This part is the top surface of a survey drone's right wing, from the root to the winglet joint 1,664 mm further out. The chord falls from 367 to 196 mm, and the leading edge sweeps back 125 mm. The section is 12.5 % thick with 4 % camber. Ribs, a matching lower skin and three stringers about 50 mm apart are glued to it; the stringers end about 1,160 mm out, and beyond them only ribs, the rear web and the aileron servo's frame hold the skins apart. Positions are from the root's leading edge. Two 12 mm metal posts come up through it and stand about 1 mm proud, 379 mm out, at 89 and 258 mm aft. Two latches, 30 mm wide and 54 mm long, lie flush at the root, centred 70 and 261 mm aft. An aileron hinges 59 mm ahead of the chord's rear end, from 900 mm out to the tip; its nose radius is 8.4 mm. Lift at 3 g averages 880 Pa over the wing. Build rate: 60 a year.

A large, thin, gently curved surface with one smooth side suits vacuum forming. I form 1 mm polycarbonate, trim it and paint it. It weighs 1.2 kg/m², and it bends where a more brittle sheet would crack in handling.

Such a thin skin can't carry the wing's bending. Between stringers up to 53 mm apart it buckles at about 3 MPa (3.8 x 2,350 / 53²). Beyond the stringers it spans up to 175 mm from the nose to the rear web. A flat panel that wide would buckle at about 0.3 MPa (3.8 x 2,350 / 175²); the skin's curve raises this, but how far is untested, so it may wrinkle there first. The structure inside must take the main load, and the skin gives shape and torsional stiffness until it wrinkles.

At the nose it is trimmed at the plane where the two skins part. At the trailing edge a flat land, 3 mm wide, is glued to the lower skin.

The posts pass through 12.6 mm holes. The latch openings are 31.4 mm wide with rounded corners. For the aileron, the skin is cut away from 5.5 mm ahead of the hinge, so it still covers the front of the round nose, and the cut runs out at the tip.

CAD program (CadQuery, mm):

```python
"""Wing upper skin right.

x runs aft from the root's leading edge, y outboard from the aircraft's middle plane, and z up from the plane where the skins part.
The root lies at y = 142, so distances out from the root are y - 142.
"""

import math
import cadquery as cq

RIM_GLUE = 0.18  # glue line between two half shells
ROOT_Y, TIP_Y = 142, 1806
ROOT_CHORD, TIP_CHORD, TIP_SWEEP = 367, 196, 125
WING_THICKNESS, WING_CAMBER = 0.125, 0.04
WING_WALL = 1.0
EDGE_LAND = 3  # glued land along a trailing edge
WING_LATCH_X = (70, 261)
BOOM_SCREW_X = (89, 258)
HARDPOINT_D = 12
AILERON_CHORD = 62
AILERON_LENGTH, AILERON_Y, AILERON_Z = 758, 1421, 5.8
BOOM_Y = 521
LATCH = (54, 30, 8)
KEEPER_L = 18
X, Y, Z = cq.Vector(1, 0, 0), cq.Vector(0, 1, 0), cq.Vector(0, 0, 1)


def steps(a, b, count):
    return [a + (b - a) * k / (count - 1) for k in range(count)]


def spline(points):
    return cq.Edge.makeSpline(points, parameters=list(range(len(points))))


def offset_point(surface, s, t, distance, across):
    """The point t of the section s, moved square to the surface by distance while it stays in the plane across."""
    point = surface(s, t)
    if not distance:
        return point
    normal = (surface(s + 0.05, t) - surface(s - 0.05, t)).cross(surface(s, t + 1e-4) - surface(s, t - 1e-4)).normalized()
    flat = normal - across * normal.dot(across)
    return point + flat * (distance / flat.dot(flat))


def half_thickness(u):
    """The four-digit aerofoil of unit thickness at u squared of its chord; u below 0 is the lower side."""
    x = u * u
    return 5 * (0.2969 * u + math.copysign(1, u) * (-0.126 * x - 0.3516 * x ** 2 + 0.2843 * x ** 3 - 0.1036 * x ** 4))


def camber(x):
    return 4 * WING_CAMBER * x * (1 - x) * (1.35 - 0.7 * x)


def wing_plan(y):
    """Leading edge and chord."""
    share = (y - ROOT_Y) / (TIP_Y - ROOT_Y)
    return TIP_SWEEP * share, ROOT_CHORD + (TIP_CHORD - ROOT_CHORD) * share


def wing(y, u):
    edge, chord = wing_plan(y)
    return cq.Vector(edge + chord * u * u, y, chord * (camber(u * u) + WING_THICKNESS * half_thickness(u)))


def foil_run(surface, y, u0, u1, outset=0):
    """Points of one side of an aerofoil, from u0 to u1, standing outset off the inside of the skin."""
    points = [offset_point(surface, y, u, -outset, Y) for u in steps(u0, u1, 13)]
    if u0 == 0:
        points[0] = cq.Vector(points[0].x, y, surface(y, 0).z)
    return points


def skin_wire(surface, y, wall):
    """The section of the upper skin, with its glued land at the trailing edge and its trimmed flange at the nose."""
    inner, outer = foil_run(surface, y, 0, 1), foil_run(surface, y, 0, 1, wall)
    land = inner[-1] + X * EDGE_LAND
    nose = outer[0] + Z * wall
    return cq.Wire.assembleEdges([
        spline([nose, *outer[1:]]),
        cq.Edge.makeLine(outer[-1], land + Z * wall),
        cq.Edge.makeLine(land + Z * wall, land),
        cq.Edge.makeLine(land, inner[-1]),
        spline(inner[::-1]),
        cq.Edge.makeLine(inner[0], outer[0]),
        cq.Edge.makeLine(outer[0], nose),
    ])


def pad(xs, ys, zs, radius):
    """A box with its upright edges rounded."""
    return (
        cq.Workplane("XY")
        .box(xs[1] - xs[0], ys[1] - ys[0], zs[1] - zs[0], centered=False)
        .translate((xs[0], ys[0], zs[0]))
        .edges("|Z")
        .fillet(radius)
    )


def about(size, middle=0):
    return middle - size / 2, middle + size / 2


def wing_latch(x):
    edge, chord = wing_plan(ROOT_Y)
    u = math.sqrt((x - edge) / chord)
    span, chordwise = wing(ROOT_Y + 1, u) - wing(ROOT_Y, u), wing(ROOT_Y, u + 0.01) - wing(ROOT_Y, u - 0.01)
    normal = chordwise.cross(span).normalized()
    return cq.Location(cq.Plane(wing(ROOT_Y, u) + normal * (WING_WALL - 0.1), normal.cross(X), normal))


def hinge(point, along, aft):
    """The frame of a hinge: y is its axis, x points aft, and the linkage lies on the side of -z."""
    along = along.normalized()
    aft = (aft - along * along.dot(aft)).normalized()
    return cq.Location(cq.Plane(point, aft, aft.cross(along)))


def aileron_axis(y):
    return cq.Vector(sum(wing_plan(y)) + EDGE_LAND - AILERON_CHORD, y, AILERON_Z)


AILERON_HINGE = hinge(aileron_axis(AILERON_Y), aileron_axis(TIP_Y) - aileron_axis(ROOT_Y), X)
AILERON_SPAN = about(AILERON_LENGTH)


def latch_opening(place):
    """The opening for a latch sunk into the skin at place, cut square to the skin's parting."""
    outline = pad((-KEEPER_L - 0.6, LATCH[0] + 0.6), about(LATCH[1] + 1.4), (-0.6, 0), 3.4).faces("<Z").val()
    return cq.Solid.extrudeLinear(outline.moved(place).translate(Z * -20), Z * 40)


# skin, trimmed at the glue line
skin = cq.Workplane(obj=cq.Solid.makeLoft([skin_wire(wing, y, WING_WALL) for y in (ROOT_Y, TIP_Y)], True))
below = cq.Workplane("XY", origin=(-50, ROOT_Y - 50, RIM_GLUE / 2 - 50)).box(500, TIP_Y - ROOT_Y + 100, 50, centered=False)
skin = skin.cut(below)

# aileron gap
gap = pad((-5.5, 90), (AILERON_SPAN[0] - 2, 500), (-30, 40), 3.2).val().moved(AILERON_HINGE)
skin = skin.cut(cq.Workplane(obj=gap))

# boom hardpoints
hardpoints = (
    cq.Workplane("XY", origin=(0, 0, -30))
    .pushPoints([(x, BOOM_Y) for x in BOOM_SCREW_X])
    .circle((HARDPOINT_D + 0.6) / 2)
    .extrude(80)
)
skin = skin.cut(hardpoints)

# wing latches
for x in WING_LATCH_X:
    skin = skin.cut(cq.Workplane(obj=latch_opening(wing_latch(x))))

result = skin
```
